- One of three rods that hold a basket of glass tubes together. It dips in dilute hydrochloric acid at 37 °C and is taken apart for washing.
- Datum: the upper face of the bottom steel disc.
- Stack on that disc: mesh 1.2 thick, then an acrylic plate 6 thick, faced to ±0.05, both with 4.7 mm holes.
- Glass tubes 80 long, +0 / -0.2, stand on the mesh. They need 0.5 of play under the top steel disc.
- A second acrylic plate, 6 ±0.05 thick with a 4.7 mm hole, lies under the top disc.
- Both steel discs are 1 thick with 3.4 mm holes.
- The nuts must not squeeze glass or acrylic.
- Tubes come within 6.6 of the rod's axis.
- The basket hangs from its top disc; a little over 1 N falls on each rod.
- 2,400 a year.

Tightening is what could break this basket, since the weight is only about 1 N a rod. So the rod itself spaces the steel discs, and the nuts pull steel against steel.

The distance between its end shoulders is 1.2 + 80 + 0.5 = 81.7 mm. Next to each shoulder a 4.5 mm spigot passes through the acrylic with 0.2 mm of play. The lower spigot is 7.5 mm long for mesh and plate, the upper 6.3 mm for its plate, and both leave the acrylic 0.3 mm free.

Between the spigots the rod stays at the bar's own 6 mm, which gives a step to keep each plate in place and clears the tubes by 3.6 mm. The ends are M3: 4 mm at the top for a dome nut without sharp edges, 5.8 mm below for a lock nut.

Bright 316 bar stands the dilute acid for the length of a test, but acid left under the nuts would pit it, so the basket is rinsed right after use. Only the ends are turned, and the rod is then passivated.

The part in OpenSCAD (millimetres):

```openscad
// Tie rod, upright. z = 0 is midway between the end shoulders, 40.85 above the upper face of the bottom steel disc.

$fn = 96;

BASKET_PLATE_T = 6;
MESH_T = 1.2;
TUBE_L = 80;
TUBE_PLAY = 0.5;
CAP_Z = MESH_T + TUBE_L + TUBE_PLAY;
TIE_D = 6;
TIE_CHAMFER = 0.4;
SPIGOT_D = 4.5;
PLATE_PLAY = 0.3;
TIE_STUDS = [5.8, 4];
SPIGOTS = [MESH_T + BASKET_PLATE_T + PLATE_PLAY, BASKET_PLATE_T + PLATE_PLAY];

// Outline of a tie rod's end: radius, and the distance out from the shoulder that bears on the steel disc.
function tie_end(spigot, stud) = [
    [TIE_D / 2, -spigot],
    [SPIGOT_D / 2, -spigot],
    [SPIGOT_D / 2, 0],
    [3 / 2, 0],
    [3 / 2, stud - TIE_CHAMFER],
    [3 / 2 - TIE_CHAMFER, stud],
    [0, stud]
];

lower = [for (p = tie_end(SPIGOTS[0], TIE_STUDS[0])) [p[0], -(CAP_Z / 2 + p[1])]];
upper = [for (p = tie_end(SPIGOTS[1], TIE_STUDS[1])) [p[0], CAP_Z / 2 + p[1]]];

module rod() {
    rotate_extrude()
        polygon(concat([for (i = [len(lower) - 1 : -1 : 0]) lower[i]], upper));
}

rod();
```
